Wheel axle of a sewer crawler. Distances run outward from the vehicle's middle plane.

- Inner bearing 12 x 21 x 5, at 19 to 24 mm. The motor room begins inside 17.5 mm.
- Spur gear, bore 12, at 24 to 32.5 mm, with a square-ended 4 x 4 x 8 key centred at 28.4.
- Outer bearing 15 x 24 x 5, at 33.7 to 38.7 mm.
- Rotary lip seal for a 15 mm shaft, at 40.5 to 47.5 mm, in gritty water.
- Steel disc, bore 12.2, at 49 to 51 mm; then an aluminium wheel hub, bore 12, at 51 to 64 mm, with a 4 x 4 x 10 key centred at 57.3.
- A 3.5 mm cap on the hub's outer face, with one central M5 x 12 screw countersunk flush in it, must clamp hub and disc.
- Torque 8 N m at the peak; wheel load 60 N.
- Yearly need: 800.

The lip seal decides the material. It needs a hard, smooth land in dirty water, so the axle is turned from 420 stainless, and the land is hardened and ground.

Diameters step to suit the neighbours. A 12 mm end takes inner bearing and gear. A 17.5 mm collar, 1 mm thick, separates the gear from the outer bearing and leaves that bearing 0.2 mm of float. A 14.99 mm land carries bearing and seal, and its shoulder at 49 mm is what disc and hub are clamped against. The 11.98 mm wheel seat ends at 63.5 mm, 0.5 mm short of the hub's face, so the cap presses on the hub and not on the axle.

The seal goes on over the land's outer edge, where a 15 mm lip seal wants a lead-in that falls 1 mm on the radius at 30° or less. Such a cone would leave the disc a ring only 0.4 mm wide to bear on. So the edge has a 0.3 mm radius, polished smooth, which leaves a ring of 1.1 mm. Bare, that edge falls 0.7 mm short of the lead-in and may cut the lip. The seal is therefore fitted, and later replaced, over a greased sleeve that slips on the wheel seat and tapers from 13 mm up to 15 mm at the shoulder; the sleeve comes off before the disc goes on.

Each keyway runs past its key at both ends, so the square-ended key bears over its whole length. The inner one notches the collar. Counting only the 9.5 mm circle left beside a keyway, less the screw's 5 mm hole, 8 N m gives about 52 MPa of shear.

The part in OpenSCAD (millimetres):

```openscad
/* Axle. */

$fn = 96;

SLIP = 0.04;
END_FLOAT = 0.2;
RACE_FIT = 0.01;
HUB_X = 49;
WEB = 15;
SPUR_W = 8;
SPUR_X = 24.5;
AXLE_D = 12;
SEAL_LAND_D = 15;
AXLE_END = HUB_X + WEB - 0.5;
INNER_X = 19;
OUTER_X = 33.7;
KEY = 4;
KEY_L = 8;
WHEEL_KEY_L = 10;
KEY_FLOOR = 3.5;
KEY_RUN_OUT = 1.6;
GEAR_KEY_X = 28.4;
WHEEL_KEY_X = 57.3;

COLLAR_R = 8.75;
CHAMFER = 0.5;
LAND_ROUND = 0.3;
THREAD_D = 5;
PITCH = 0.8;
REACH = 8;
SPARE = 1.4;
eps = 0.01;

land = (SEAL_LAND_D - RACE_FIT) / 2;
seat = (AXLE_D - SLIP / 2) / 2;
collar = SPUR_X + SPUR_W;
shoulder = OUTER_X - END_FLOAT;

module oblong(width, length, radius) {
    offset(r = radius)
        square([width - 2 * radius, length - 2 * radius], center = true);
}

module keyway(z, length) {
    translate([KEY_FLOOR, 0, z])
        rotate([90, 0, 90])
            linear_extrude(AXLE_D / 2)
                oblong(KEY, length + 2 * KEY_RUN_OUT, KEY_RUN_OUT);
}

// A blind hole down from the outer end
module hole(d, depth) {
    translate([0, 0, AXLE_END - depth])
        cylinder(d = d, h = depth + eps);
}

// Blind threads for screws that reach so far in; the tap goes past the tip, and the drill past the tap.
module tapped(d, pitch, reach) {
    hole(d, reach + SPARE);
    hole(d - pitch, reach + 2 * SPARE);
}

module blank() {
    // The land's outer edge is rounded and polished; the lip seal passes it on a tapered sleeve that slips on the wheel seat
    rotate_extrude()
        polygon(concat(
            [
                [0, INNER_X],
                [AXLE_D / 2 - CHAMFER, INNER_X],
                [AXLE_D / 2, INNER_X + CHAMFER],
                [AXLE_D / 2, collar],
                [COLLAR_R, collar],
                [COLLAR_R, shoulder],
                [land, shoulder]
            ],
            [for (a = [0 : 7.5 : 90])
                [land - LAND_ROUND + LAND_ROUND * cos(a), HUB_X - LAND_ROUND + LAND_ROUND * sin(a)]],
            [
                [seat, HUB_X],
                [seat, AXLE_END - CHAMFER],
                [seat - CHAMFER, AXLE_END],
                [0, AXLE_END]
            ]
        ));
}

difference() {
    blank();
    tapped(THREAD_D, PITCH, REACH);
    keyway(GEAR_KEY_X, KEY_L);
    keyway(WHEEL_KEY_X, WHEEL_KEY_L);
}
```
